- Main support of a drone's rear rotor boom, between the ends of two keels. It also fixes the rotor's sideways lean.
- Axes: x aft, y to starboard from the centreline, z up from the chord plane; mid-plane at x 470.
- The keels' inner faces are at y ±73.5; the keels end at x 471.5.
- The 20 mm boom runs along x at y 0, z 0. A second frame holds it at x 420. The rotor is at x 663.
- The boom's fitting stops against the aft face with an oval flange, 39 × 24.6 mm. It has two 3.9 mm pegs, 31 mm apart across the boom; their line must lie 3° off level, with its starboard end low, so that the rotor leans to starboard.
- Skin surfaces are supplied.
- Loads: 238 N up from the boom at 49 N of rotor lift; 1.07 N m about the boom when the rotor points aft.
- Quantity: 60 yearly.

This frame is the pivot of the boom's lever, so it sees the larger force: 49 + 189 = 238 N. In 3 mm plywood that is 238 / (20 × 3) = 4 MPa round the boom. I keep the plate whole, with no lightening windows, because it is only 147 mm wide and the load enters at its middle.

The shape is a low bar between the keels with an oval swelling in the centre, which follows the skins of the tail. It leaves 0.1 mm to each keel for glue. The boom hole is 20.2 mm.

The two peg holes set the rotor's lean. They are 4.1 mm wide, 15.5 mm either side of the boom, on a line turned by 3°. Laser cutting places them in the same pass as the boom hole, so nobody measures an angle during bonding. But the outline is the same from both sides, and a plate bonded in back to front leans the rotor 3° to port, 6° from where it belongs, so that its side thrust adds to its torque. So "AFT" is engraved on the aft face, 5 mm high and 0.3 mm deep at y 50, clear of the flange. The laser engraves it in the same setting as it cuts the holes, so the mark can't land on the wrong face. With the rotor aft, its torque puts 1.07 / 0.031 = 35 N on each peg. Its forward push presses the flange on the frame and doesn't pull on glue.

CAD program (build123d, mm):

```python
"""Boom frame, drawn flat: x here is the airframe's y, y is its z, and z runs aft from the plate's front face at the airframe's x 468.5."""

import math
from bisect import bisect
from functools import cache
from build123d import *

HALF_SPAN = 1000
JOINT_Y = 375
REAR_CANT = 3  # the rear rotor leans to starboard, so that its thrust meets its own torque
NOSE_X, LEAD_SWEEP, NOSE_ROUND = -25, 28.5, 6
TAIL_X, TRAIL_SWEEP, TAIL_ROUND, TRAIL_HALF = 505, 13.1, 20, 1.4
TIP_ROWS = [(870, 0), (905, 2), (935, 10), (960, 30), (979, 62), (991, 105), (997, 150), (HALF_SPAN, 205)]  # y, how far the leading edge falls back
WING_ROWS = [(0, 88, 0.43, 0.54, 1.55, 58, 0.32), (65, 85, 0.41, 0.63, 1.7, 53, 0.33), (110, 76, 0.40, 0.71, 1.8, 43, 0.34),
             (160, 58, 0.38, 0.73, 1.8, 31, 0.34), (220, 42, 0.34, 0.67, 1.8, 21, 0.33), (290, 31, 0.28, 0.59, 1.8, 17, 0.31),
             (JOINT_Y, 27, 0.25, 0.52, 1.75, 16, 0.30), (870, 17, 0.27, 0.52, 1.5, 9, 0.30), (935, 14, 0.28, 0.52, 1.4, 7.5, 0.30),
             (979, 8.5, 0.32, 0.52, 1.3, 5, 0.32), (997, 3.5, 0.38, 0.5, 1.2, 2.8, 0.38), (HALF_SPAN, 1.6, 0.4, 0.5, 1.2, 1.6, 0.4)]
BELLY_NOSE, BELLY_REFLEX = 0.5, 1.4
HALF_STATIONS = (5, 12, 23, 41, 65, 88, 110, 135, 160, 190, 222, 256, 290, 325, 360, 390, 410)
BODY_STATIONS = (*(-y for y in HALF_STATIONS[::-1]), 0, *HALF_STATIONS)
CHORD_POINTS = 16
BODY_SKIN = 0.9
BOND = 0.14
STUB_ROUND = (21.4,) * 3
TAIL_ROWS = [(350, 66, 50, 28), (390, 63, 48.5, 27), (420, 57, 44.5, 26), (470, 43, 34.5, 24), (510, 28, 25.5, 22), (530, 22, 21.8, 21.5), (539, *STUB_ROUND), (551, *STUB_ROUND)]
PLY = 3
SLOT_PLAY = 0.2
KEEL_Y = 75
BOOM_FRAME_X = 470
BOOM_D = 20
PEG_D = 4
BOOM_PEG_Y = 15.5
MARK_AT, MARK_PEN, MARK_DEEP = (44, 0.5), 0.6, 0.3  # "AFT" on the aft face: its lower left corner, the width of its lines and their depth
MARK = [((0.3, 0.1), (2, 4.9)), ((2, 4.9), (3.7, 0.1)), ((0.85, 1.6), (3.15, 1.6)),  # A
        ((5.3, 0), (5.3, 5)), ((5.3, 4.7), (7.8, 4.7)), ((5.3, 2.7), (7.3, 2.7)),  # F
        ((8.7, 4.7), (12.3, 4.7)), ((10.5, 0), (10.5, 4.7))]  # T
SUBTRACT = Mode.SUBTRACT


def sin(a):
    return math.sin(math.radians(a))


def cos(a):
    return math.cos(math.radians(a))


def tan(a):
    return math.tan(math.radians(a))


def steps(a, b, n):
    return [a + (b - a) * k / n for k in range(n + 1)]


def between(rows, at):
    """A table's row at any station, on curves that pass through its rows and never overshoot them."""
    rates = [[(v - u) / (b[0] - a[0]) for u, v in zip(a, b)] for a, b in zip(rows, rows[1:])]
    first = rates[0] if rows[0][0] else [1] + [0] * len(rows[0])  # level on the centreline
    slopes = [first, *([2 * p * q / (p + q) if p * q > 0 else 0 for p, q in zip(a, b)] for a, b in zip(rates, rates[1:])), rates[-1]]
    k = min(max(bisect([r[0] for r in rows], at) - 1, 0), len(rows) - 2)
    h = rows[k + 1][0] - rows[k][0]
    t = (at - rows[k][0]) / h
    return [(1 + 2 * t) * (1 - t) ** 2 * a + t * (1 - t) ** 2 * h * p + t * t * (3 - 2 * t) * b + t * t * (t - 1) * h * q
            for a, b, p, q in zip(rows[k], rows[k + 1], slopes[k], slopes[k + 1])][1:]


@cache
def lead(y):
    return NOSE_X + tan(LEAD_SWEEP) * math.hypot(y, NOSE_ROUND) + (between(TIP_ROWS, abs(y))[0] if abs(y) > TIP_ROWS[0][0] else 0)


def trail(y):
    return TAIL_X + tan(TRAIL_SWEEP) * math.hypot(y, TAIL_ROUND)


@cache
def wing_row(y):
    return between(WING_ROWS, abs(y))


def aerofoil(s, high, at, nose, reflex, edge):
    """Height of a reflexed section at the fraction s of its chord."""
    if s < at:
        return high * (1 - (1 - max(s, 0) / at) ** 2) ** nose
    u = (s - at) / (1 - at)
    return edge + (high - edge) * (1 - reflex * u * u + (reflex - 1) * u ** 3)


def height(x, y, side):
    crown, at, nose, reflex, belly, belly_at = wing_row(y)
    shape = (crown, at, nose, reflex) if side > 0 else (belly, belly_at, BELLY_NOSE, BELLY_REFLEX)
    return aerofoil((x - lead(y)) / (trail(y) - lead(y)), *shape, TRAIL_HALF)


def normal(x, y, side, step=0.01):
    dx, dy = height(x + step, y, side) - height(x - step, y, side), height(x, y + step, side) - height(x, y - step, side)
    return Vector(-dx, -dy, 2 * step * side).normalized()


def level(x, y, side, depth=0.0):
    """z of the crown (side 1) or the belly (-1), or of a layer so deep under it."""
    return side * height(x, y, side) - depth / normal(x, y, side).Z


def side_points(y, side, depth):
    """One side of the section at y, from the leading edge aft."""
    a, b = lead(y), trail(y)
    points = [Vector(a + depth * min(math.hypot(1, (lead(y + 0.01) - a) / 0.01), 16), y, 0)]
    for k in range(1, CHORD_POINTS + 1):
        x = a + (b - a) * (1 - cos(90 * k / CHORD_POINTS))
        n = normal(x, y, side)
        reach = depth / max(1 - n.Y ** 2, 0.1)
        x_in = b - depth if k == CHORD_POINTS else max(x - reach * n.X, points[0].X + 0.6 * (x - a))
        points.append(Vector(x_in, y, side * max(height(x, y, side) - reach * abs(n.Z), min(0.35, 0.5 * height(x, y, side)))))
    return points


def curve(points):
    return Edge.make_spline(points, parameters=list(range(len(points))))


def closed(*edges):
    """A wire of these curves, each joined to the next by a line."""
    return Wire([e for a, b in zip(edges, edges[1:] + edges[:1]) for e in (a, Edge.make_line(a @ 1, b @ 0))])


@cache
def hull(depth=0.0):
    """The centre body as a solid, or the room so deep inside it."""
    return Solid.make_loft([closed(curve(side_points(y, 1, depth)[::-1] + side_points(y, -1, depth)[1:])) for y in BODY_STATIONS])


def stub_section(rows, x, depth):
    """Half width, half height and centre of a stub's elliptic section."""
    (w, crown, belly), ahead = between(rows, x), between(rows, x + 0.1)
    w, crown, belly = (v - depth * math.hypot(1, (u - v) / 0.1) for v, u in zip((w, crown, belly), ahead))
    return w, (crown + belly) / 2, (crown - belly) / 2


@cache
def cut_through(across, at, skin):
    """Belly and crown inside the body's skins, less the glue, along a frame or a rib: rows of station and z."""
    cut = hull(skin + BOND).intersect(Plane.YZ.offset(at) if across else Plane.XZ.offset(-at))
    points = [p for edge in cut.edges() if edge.geom_type == GeomType.BSPLINE for p in edge.positions(steps(0, 1, int(edge.length / 2) + 1))]
    return [sorted((p.Y if across else p.X, p.Z) for p in points if side * p.Z > 0) for side in (-1, 1)]


def headroom(across, at, skin, u):
    if at > JOINT_Y and not across:
        return [level(u, at, side, skin + BOND) for side in (-1, 1)]
    pairs = [rows[min(max(bisect(rows, (u,)), 1), len(rows) - 1) - 1:][:2] for rows in cut_through(across, at, skin)]
    return [z0 + (z1 - z0) * (u - u0) / (u1 - u0) for (u0, z0), (u1, z1) in pairs]


def plate_levels(across, at, skin):
    """How far down and up a plate reaches at each station."""
    return lambda u: [pick(zs) for pick, zs in zip((max, min), zip(*(headroom(across, at + d, skin, u) for d in (-PLY / 2, PLY / 2))))]


def frame_levels(x, skin=BODY_SKIN):
    return plate_levels(True, x, skin)


def former(levels, stations):
    """The face between belly and crown."""
    return Face(closed(Edge.make_spline([Vector(u, levels(u)[0]) for u in stations]), Edge.make_spline([Vector(u, levels(u)[1]) for u in stations[::-1]])))


def disc(u, v, d):
    return Face(Wire.make_circle(d / 2, Plane((u, v, 0))))


def peg_holes(spots):
    return [disc(*at, PEG_D + 0.1) for at in spots]


def boom_pegs(y, cant=0):
    return [(y + s * BOOM_PEG_Y * cos(cant), s * BOOM_PEG_Y * sin(cant)) for s in (-1, 1)]


def stroke(a, b):
    """A straight line of the mark."""
    a, b = (Vector(MARK_AT[0] + u, MARK_AT[1] + v, 0) for u, v in (a, b))
    return Face.make_rect((b - a).length, MARK_PEN, Plane((a + b) / 2, x_dir=b - a))


def tail_former(x, y):
    w, h, z = stub_section(TAIL_ROWS, x + PLY / 2, BODY_SKIN + BOND)
    inside_hull = former(frame_levels(x), steps(-y, y, 24))
    with BuildSketch() as outline:
        add(inside_hull)
        with Locations((0, z)):
            Ellipse(w, h)
    return outline.sketch


outline = tail_former(BOOM_FRAME_X, KEEL_Y - PLY / 2 - 0.1)
cuts = [disc(0, 0, BOOM_D + SLOT_PLAY), *peg_holes(boom_pegs(0, -REAR_CANT))]
thick = PLY

with BuildPart() as plate:
    with BuildSketch():
        add(outline)
        for cut in cuts:
            add(cut, mode=SUBTRACT)
    extrude(amount=thick)
    with BuildSketch(Plane.XY.offset(thick)):  # the outline is the same from both sides, but the peg holes are not
        for line in MARK:
            add(stroke(*line))
    extrude(amount=-MARK_DEEP, mode=SUBTRACT)

result = plate.part
```
